Four posts hold the fixed table of a punch press above the machined bed, two under each of its bearers. A post stands between the bed's top and a bearer's underside 120 mm higher; the bearer is 40 mm wide, and an M12 screw on the post's axis pulls it down to the bed with about 40 kN. The bed's nearest edge lies 28 mm from that axis and a moving saddle comes within 31 mm of it, while the table must stay level under sheets of 79 kg and two hold-downs that press with 1080 N each near one end; plan for 240 posts a year.

The four posts set the table's height, so what matters is equal length and square ends. I make them from 40 mm bright bar in S235. The outside needs no work, and the lathe faces both ends to 120 mm and drills the hole.

The 40 mm diameter matches the bearer's width. It leaves 8 mm to the bed's edge and 11 mm to the saddle.

A 14 mm hole lets the M12 screw pass through the middle, so the screw's pull only compresses the post. On the end faces, inside their 0.5 mm chamfers, that is 40,000 N / 1,020 mm² = 39 N/mm², far below the steel's yield of at least 225. Sheet and hold-downs add little to this, and the screw's pull keeps the joint closed under them.

The part in CadQuery (millimetres):

```python
"""Table leg."""

import cadquery as cq

TABLE_Z = 930
BED_Z = 740
TABLE_T = 20

BEARER_Z = TABLE_Z - TABLE_T - 50
bore = 14
outside = 40
length = BEARER_Z - BED_Z
lead = 0.5

result = (
    cq.Workplane("XY")
    .circle(outside / 2)
    .circle(bore / 2)
    .extrude(length)
    .faces("|Z")
    .edges()
    .chamfer(lead)
)
```
